The face of a pocket compass, read at arm's length in poor light: sixteen winds, with north unmistakable without letters. It also holds the needle's pivot upright.

Taking its centre and upper face as datum: it lies on the flat floor of a cup bored 10 mm. The pivot, a round pin of 0.61 mm, goes in from below, ends flush with the underside and stands 1.75 mm above the face. The needle swings 1.05 mm above the face, and its cap hides the middle 2.2 mm. The window above is 10 mm wide. The only load is the needle's weight and the odd knock. It must not be magnetic. Yearly quantity 300.

A disc of brass C260 sheet, 9.9 mm across, drops into the cup with 0.05 mm a side. At 0.5 mm it is thick enough for both jobs: the deepest cut takes 0.225 mm, and the pivot gets 0.5 mm of hole to keep it upright. The hole is 0.6 mm, 0.01 mm tight on the pin.

The rose is engraved, filled with black and set off by a silvered ground, which reads better in poor light than bare metal. Eight long points alternate with eight short ones. Each is one broad and one fine tapering cut, so it looks lit from one side. The long ones start at 1.2 mm radius, just outside the cap, and all end at 3.9 mm.

North has a lily beyond its point: a spear out to 4.9 mm and two curls. No other wind has a mark there.

The model, in FreeCAD:

```python
"""Dial."""

from math import acos, cos, degrees, radians, sin, tan
import FreeCAD as App
import Part
from FreeCAD import Vector

SQUARE = 90  # point angle of the graver; it spins, so cuts have round ends
LINE_W = 0.15
DIAL_D, DIAL_T, DIAL_HOLE = 9.9, 0.5, 0.6
WINDS = 8
ROSE_R = 3.9
POINT_W = 0.45
POINT_ROOTS = 1.2, 2  # radii at which the long and the short points begin
MARK_R, MARK_L, MARK_W = 4.4, 1, 0.45  # the lily at north: its spear and its two curls
CURL_AT, CURL_R, CURL_W, CURL_SWEEP, DOT_D = (4, 0.4), 0.25, 0.2, 200, 0.3

Z = Vector(0, 0, 1)


def cut_depth(width, graver):
    return width / 2 / tan(radians(graver / 2))


def bright_cut(length, width, graver):
    """A tapering cut, centred along x: round and deep at -x, running out to a point at +x."""
    r = width / 2
    depth = cut_depth(width, graver)
    flank = acos(r / (length - r))
    heel = Part.makeCone(0, r, depth, Vector(0, 0, -depth), Z, 360 - 2 * degrees(flank))
    heel = heel.rotated(Vector(), Z, degrees(flank))
    # the flanks run from the round heel to the point
    x, y = r * cos(flank), r * sin(flank)
    top = [Vector(0, 0, 0), Vector(x, -y, 0), Vector(length - r, 0, 0), Vector(x, y, 0)]
    outlines = [top] + [[a, b, Vector(0, 0, -depth)] for a, b in zip(top, top[1:] + top[:1])]
    faces = [Part.Face(Part.makePolygon(outline + outline[:1])) for outline in outlines]
    taper = Part.Solid(Part.Shell(faces))
    return heel.fuse(taper).removeSplitter().translated(Vector(r - length / 2, 0, 0))


def turned(angle, x=0):
    """A place at x, turned about z."""
    return App.Placement(Vector(x, 0, 0), App.Rotation(Z, angle))


def wind():
    """Places, lengths and widths of the cuts in one eighth of the rose: a broad and a fine one to each of two points."""
    cuts = []
    for i, root in enumerate(POINT_ROOTS):
        tip = turned(i * 360 / (2 * WINDS))
        length = ROSE_R - root
        spread = degrees(POINT_W / length)
        for turn, width in (-spread / 2, POINT_W), (spread, LINE_W):
            cuts.append((tip * turned(turn, ROSE_R) * turned(0, -length / 2), length, width))
    return cuts


def curl(x, y, start):
    """The cuts of one curl of the lily: a V-groove along an arc, and a dot at each end."""
    depth = cut_depth(CURL_W, SQUARE)
    profile = [
        Vector(CURL_R, 0, -depth),
        Vector(CURL_R + CURL_W, 0, depth),
        Vector(CURL_R - CURL_W, 0, depth),
    ]
    groove = Part.Face(Part.makePolygon(profile + profile[:1])).revolve(Vector(), Z, CURL_SWEEP)
    depth = cut_depth(DOT_D, SQUARE)
    dot = Part.makeCone(0, DOT_D / 2, depth, Vector(CURL_R, 0, -depth))
    cuts = groove, dot, dot.rotated(Vector(), Z, CURL_SWEEP)
    return [c.rotated(Vector(), Z, start).translated(Vector(x, y, 0)) for c in cuts]


# the cuts are filled with black, against a silvered ground
dial = Part.makeCylinder(DIAL_D / 2, DIAL_T, Vector(0, 0, -DIAL_T))
dial = dial.cut(Part.makeCylinder(DIAL_HOLE / 2, DIAL_T, Vector(0, 0, -DIAL_T)))
for place, length, width in wind():
    point = bright_cut(length, width, SQUARE)
    for i in range(WINDS):
        dial = dial.cut(point.transformed((turned(i * 360 / WINDS) * place).toMatrix()))
dial = dial.cut(bright_cut(MARK_L, MARK_W, SQUARE).translated(Vector(MARK_R, 0, 0)))
x, y = CURL_AT
for cut in curl(x, y, 90) + curl(x, -y, 270 - CURL_SWEEP):
    dial = dial.cut(cut)

result = dial.removeSplitter()
Part.show(result)
```
